A quarter-turn latch holds down the hatch of a vehicle's equipment box; the part wanted is the piece on its spindle that swings under the box's rim and pulls the hatch onto a foam seal. The rim's edge is 20 mm from the spindle's axis, its underside is level with the shoulder of the spindle, and below that shoulder is a 7 mm square, 2.8 mm long, with an M5 screw in its end. The latch shuts clockwise, seen from above, and turned back by 90° the piece must clear the rim; it has to draw the hatch down by at least 1 mm with about 100 N, outdoors, and 800 a year are needed.

A flat tongue needs a ramp, or it would strike the rim while the seal is still uncompressed. Its leading edge is ground to 1.5 mm and rises at 7° to the full 3 mm, so it pulls the hatch down by 1.5 mm. The flat part then rests under the rim and has no slope to slip back on.

The nose is an arc of 28 mm about the spindle, which gives 8 mm of overlap when shut; while the ramp passes under the rim, the overlap grows from nothing to nearly 7 mm. The sides lie 18 and 9 mm from the axis, so the open tongue clears the rim's edge. A 7.2 mm square hole fits the spindle, and at 3 mm the tongue is thicker than the square is long, so the screw clamps it.

With 100 N at 24 mm, the section through the hole sees about 110 MPa, which S235 takes. The blank is laser-cut, bevelled, tumbled and zinc plated.

The part in CadQuery (millimetres):

```python
"""Catch tongue, as it lies when shut: z is the spindle's axis, the spindle's shoulder is at z = 3, and x points to the rim."""

import math
import cadquery as cq

TONGUE_R, TONGUE_LEAD, RAMP_Z, RAMP_ANGLE = 28, 18, 1.5, 7


def polar(radius, angle):
    return radius * math.cos(math.radians(angle)), radius * math.sin(math.radians(angle))


# its nose is an arc about the spindle, so the ramp draws the hatch down over 28 degrees of the turn
p = (
    cq.Workplane("XY")
    .moveTo(-9, -TONGUE_LEAD)
    .lineTo(math.sqrt(TONGUE_R**2 - TONGUE_LEAD**2), -TONGUE_LEAD)
    .threePointArc((TONGUE_R, 0), (math.sqrt(TONGUE_R**2 - 9**2), 9))
    .lineTo(-9, 9)
    .close()
    .extrude(3)
    .edges("|Z")
    .fillet(2)
    .cut(cq.Workplane("XY").rect(7.2, 7.2).extrude(3))
)

ramp = (
    cq.Workplane(cq.Plane((0, -TONGUE_LEAD, RAMP_Z), (1, 0, 0), (0, *polar(1, 90 + RAMP_ANGLE))))
    .rect(100, 100)
    .extrude(10)
)

result = p.cut(ramp)
```
